Wires run through the middle of a robot joint, inside a motor shaft of 16 mm bore that spins at 2000 turns a minute, and something must keep the two apart while turning slowly with the output. Lengths are from the gear's seat, output positive. At the front, the output flange offers a 15.02 mm bore from 30 to 35, ending in a step; a rubber funnel with a 13 mm seat enters down to 32. At the rear, a 15 × 21 × 4 bearing sits from −56.5 to −52.5. An encoder ring of 14 mm bore must be held square from −60 to −57, and a rubber cap grips 13.8 mm behind it, to −64.5. Plugs need a way of 11.5 mm. The yearly need is 240.

Between a 16 mm spinning bore and plugs that need 11.5 mm, there is room only for a thin tube. It is turned from drawn 6061 tube, 99.5 mm long, with a 12 mm bore and an outside of 14.99 mm. That leaves 0.5 mm to the shaft and a wall of 1.5 mm.

The same outside diameter fits the flange's bore, where the tube is bonded against the step, and slides through the rear bearing, which keeps the long tube from touching the shaft.

At −57 it steps down to 14.03 mm. The encoder ring is pressed up to this shoulder, so a turned face sets its position and squareness, not the fitter. The last part is 13.8 mm: the ring slides over it freely, then the cap grips it. The front bore opens to 13 mm for the funnel.

The part in build123d (millimetres):

```python
"""Cable tube 20. Turns with the output and shields the cable from the motor shaft. Its tail runs in a bearing; right behind that, the output encoder's ring is pressed up to a shoulder."""

from types import SimpleNamespace as Sizes
from build123d import *

CLOSE, PRESS = 0.01, 0.03  # play of a pilot that centres a gear or an encoder, and interference of a turned or reamed seat
CAP_T = 5.5
OUTPUT_T = 5
BEARING_W = 7
BEARING_PROUD = 0.8  # the motor shaft's rear bearing stands out of its wall, and centres the brake that clamps it
TUBE_OD = 15
TUBE_ID = 12
TUBE_MOUTH, TUBE_SEAT, TUBE_TAIL = 13, 14, 13.8  # the bore for the cable funnel, the seat of the output encoder's ring, and the end that it slides over
TAIL_W = 4
TRACK_Z = -5.5
OUTPUT_TRACK_SEAT = -2.5  # the tube's shoulder, from the brake's back; it sets the output's encoder ring flush with the motor's
STANDOFF_H = 8


def cartridge(size, od, screws, out_screws, spline, out_pcd, out_bore, high, recess, motor, stack, wound, air, bore, brake, **ratings):
    """Sizes of one cartridge: gear, motor and brake as sold, and the faces that follow from them."""
    g = Sizes(**locals(), **ratings)
    g.pcd, g.body, g.out_od, g.dowel_r, g.lead_r = od - 6, motor + 8, spline + 4, out_pcd / 2 - 5, motor / 2 - 4
    g.motor_z = -CAP_T - 1 - wound / 2
    g.wall_z = g.motor_z - wound / 2 - 1
    g.back_z = g.wall_z - BEARING_W - 1
    g.bearing_z, g.brake_z = g.back_z - BEARING_PROUD, g.back_z - brake
    g.lip_z, g.tail_z = g.bearing_z + BEARING_W, g.brake_z + TAIL_W / 2 + 0.5
    g.board_z = g.brake_z - STANDOFF_H
    g.face_z, g.tube_z = high + OUTPUT_T, g.board_z - 2
    g.holes, g.out_holes, g.dowel = [(k + 0.5) * 360 / screws for k in range(screws)], [k * 360 / out_screws for k in range(out_screws)], [180 / out_screws]
    g.short, g.out_short = (circle[len(circle) // 4::len(circle) // 2] for circle in (g.holes, g.out_holes))  # two screws of each circle hold the cartridge together
    g.long, g.out_long = [a for a in g.holes if a not in g.short], [a for a in g.out_holes if a not in g.out_short]
    return g


G20 = cartridge(20, 90, 12, 16, 70, 62, 50, 29, 60, 70, 14, 24, 51, 40, 15, ratio=120, rated=52, peak=113, motor_nm=1.0, brake_nm=1.0, amps=7.2, grams=(400, 330, 80, 250, 95, 170))


def half_section(*corners):
    """The face that a turned piece is revolved from; a corner is (diameter, z) or (diameter, z, chamfer)."""
    spots, points = [Vector(c[0] / 2, 0, c[1]) for c in corners], []
    for k, (spot, corner) in enumerate(zip(spots, corners)):
        points += [spot + (spots[j % len(spots)] - spot).normalized() * corner[2] for j in (k - 1, k + 1)] if corner[2:] else [spot]
    return Face(Wire.make_polygon(points))


g = G20

front, mouth, shoulder, flush = g.face_z + 1, g.face_z - 2, g.brake_z + OUTPUT_TRACK_SEAT, g.brake_z + TRACK_Z
with BuildPart() as tube:
    revolve(half_section((TUBE_MOUTH, front), (TUBE_OD - CLOSE, front, 0.4), (TUBE_OD - CLOSE, shoulder), (TUBE_SEAT + PRESS, shoulder), (TUBE_SEAT + PRESS, flush), (TUBE_TAIL, flush - 0.4),
                         (TUBE_TAIL, g.tube_z, 0.3), (TUBE_ID, g.tube_z), (TUBE_ID, mouth), (TUBE_MOUTH, mouth)), Axis.Z)

result = tube.part
```
